This plate braces a robot tower's rear and carries its electronics. Seen from behind; x from the middle, z above the floor (mm).

- Rear posts, 20 wide, x ±183: M5 at z 345, 625, 865.
- Shelf: M4 at (±60, 637).
- Two bins in front: each pushes back with 100 N and has 10 mm pegs at x ±62 and a thinner stub at x 0, z 405 and 783. A rib, 3 mm thick, joins its pegs and bears on the plate.

Behind it:
- Cover: M4 at x ±155, z 320, 600, 890.
- Camera brackets: M4 at x ±30, z 333, 845.
- Control board: standoffs, 150 × 90 about (0, 705).
- Speakers: M3 at x ±74, ±156, z 780.
- Floor sensors: M3 pairs, 22 apart, 14 below (±106, 400), turned 9 degrees outward.
- Cable clip: M5 at (86, 350).
- Leads of motors, lock and switches pass at z 598, between x -52 and 52, with their plugs on. A rubber edge channel, 1 mm thick, keeps them off the cut edge.

Everything behind is screwed on from behind. Room: z 274 to 940. Indoors; 2,400 a year.

The job is mostly a pattern of holes in one plane, so the plate stays flat: 3 mm 5052 aluminium, laser-cut, with no bend to shift a hole. It is 386 mm wide, to the outer faces of the posts, and 640 mm high. Screwed to both posts at three heights and to the shelf, it keeps the tower from leaning sideways.

The pegs enter 10.5 mm holes, so the bins need no screws: the holes locate them, and the plate stops their ribs.

Nothing in front can be reached once the bins are in. Cover, cameras and cable clip therefore get self-clinching nuts, the speakers and floor sensors get M3 threads in the sheet, and the board stands on pressed-in standoffs.

The leads pass through a window of 200 × 44 mm with 18 mm corners, large enough for their plugs. Four more windows are cut out between the fixings.

The model, in FreeCAD:

```python
"""Back plate. Braces the tower, holds the liners (the bins) in, and carries board, cameras, floor sensors and speakers.

The plate is drawn flat, as seen from behind: x to the right from the middle, y the height above the floor, z from its front face to the rear.
The constants and on_back use the robot's axes instead: x to the right as seen from the front, y to the rear, z up.
"""

import math
import FreeCAD as App
import Part
from FreeCAD import Vector

SIDES = (1, -1)  # right, left
REAR = Vector(0, 1, 0)
BAY_Z = (418, 796)
BAY_MOUTH_Y = -194
BAY_PEG_X = 62
BAY_PEG_D = 10
BAY_TILT = 2
REAR_SCREWS = [(s * 155, z) for z in (320, 600, 890) for s in SIDES]
P_CLIPS = {6: (1.2, 10, 11, 16, 4), 16: (1.4, 12, 16, 22, 5)}
TRUNK_CLIP = (-70, 350)
STRAP_T = 2
ALU_T = 3
POST = 20
POST_X = 183
POST_Y = (-10, 170)
SHELF_Z = 652
BACK_Y = POST_Y[1] + POST / 2  # inner face of the back plate
BACK_SCREW_Z = (345, 625, 865)
SHELF_BACK_X = 60
SHELF_SCREW_Z = SHELF_Z - 15
BACK_PLATE_Z = (280, 920)
LEAD_WINDOW, LEAD_WINDOW_Z = (200, 44), 598  # in the back plate
CONTROL_Z = 705
CONTROL_HOLES = (150, 90)
CAMERA_Z = (350, 862)
CAMERA_FOOT = [(s * 30, -17) for s in SIDES]
LOOKOUT_X = 106
LOOKOUT_Z = 400
LOOKOUT_TOE = 9
LOOKOUT_FOOT = [(s * 11, -14) for s in SIDES]
SPEAKER_X = 115
SPEAKER_Z = 780
SPEAKER_PITCH = 82
CLEAR = {3: 3.4, 4: 4.5, 5: 5.5, 6: 6.6, 10: 10.5}
NUT_HOLE = {4: 5.4, 5: 6.4}
STANDOFF_HOLE = 4.2


def on_back(x, y, z):
    """A place that faces the rear: z toward +y, y up."""
    return App.Placement(Vector(x, y, z), App.Rotation(Vector(-1, 0, 0), Vector(0, 0, 1), REAR))


def grid(size, centre=(0, 0)):
    return [(centre[0] + i * size[0] / 2, centre[1] + j * size[1] / 2) for j in SIDES for i in SIDES]


def rounded_slab(x, y, width, height, radius):
    """A slab as thick as the plate, centred on x, y, with rounded corners."""
    slab = Part.makeBox(width, height, ALU_T, Vector(x - width / 2, y - height / 2, 0))
    return slab.makeFillet(radius, [e for e in slab.Edges if e.BoundBox.ZLength > ALU_T / 2])


LINER_BACK = (BACK_Y - BAY_MOUTH_Y) / math.cos(math.radians(BAY_TILT))  # along a liner's axis, to the back plate
LOOKOUTS = [on_back(s * LOOKOUT_X, BACK_Y + ALU_T, LOOKOUT_Z) * App.Placement(Vector(), App.Rotation(Vector(0, 0, 1), -s * LOOKOUT_TOE)) for s in SIDES]
CONTROL_POSTS = grid(CONTROL_HOLES, (0, CONTROL_Z))
LINER_PEGS = [(i * BAY_PEG_X, z - LINER_BACK * math.sin(math.radians(BAY_TILT))) for z in BAY_Z for i in (-1, 0, 1)]
SPEAKER_SCREWS = [(s * SPEAKER_X + i * SPEAKER_PITCH / 2, SPEAKER_Z) for s in SIDES for i in SIDES]
CAMERA_SCREWS = [(x, z + y) for z in CAMERA_Z for x, y in CAMERA_FOOT]
LOOKOUT_SCREWS = [p.multVec(Vector(x, y, STRAP_T)) for p in LOOKOUTS for x, y in LOOKOUT_FOOT]
TRUNK_CLIP_SCREW = (TRUNK_CLIP[0] - P_CLIPS[16][2], TRUNK_CLIP[1])

plate = rounded_slab(0, sum(BACK_PLATE_Z) / 2, 2 * POST_X + POST, BACK_PLATE_Z[1] - BACK_PLATE_Z[0], 3)

cutouts = []
for x, z, size in ((0, 500, (290, 110)), (0, LEAD_WINDOW_Z, LEAD_WINDOW), (0, 705, (110, 70)), (127, 700, (76, 90)), (-127, 700, (76, 90))):
    cutouts.append(rounded_slab(x, z, *size, 18))
for points, d in (([(s * POST_X, z) for s in SIDES for z in BACK_SCREW_Z], CLEAR[5]), ([(s * SHELF_BACK_X, SHELF_SCREW_Z) for s in SIDES], CLEAR[4]), (LINER_PEGS, BAY_PEG_D + 0.5),
                  (REAR_SCREWS + CAMERA_SCREWS, NUT_HOLE[4]), ([(-TRUNK_CLIP_SCREW[0], TRUNK_CLIP_SCREW[1])], NUT_HOLE[5]), (CONTROL_POSTS, STANDOFF_HOLE),
                  (SPEAKER_SCREWS + [(p.x, p.z) for p in LOOKOUT_SCREWS], 3)):
    for x, z in points:
        cutouts.append(Part.makeCylinder(d / 2, ALU_T, Vector(x, z, 0)))

result = plate.cut(cutouts)
Part.show(result)
```
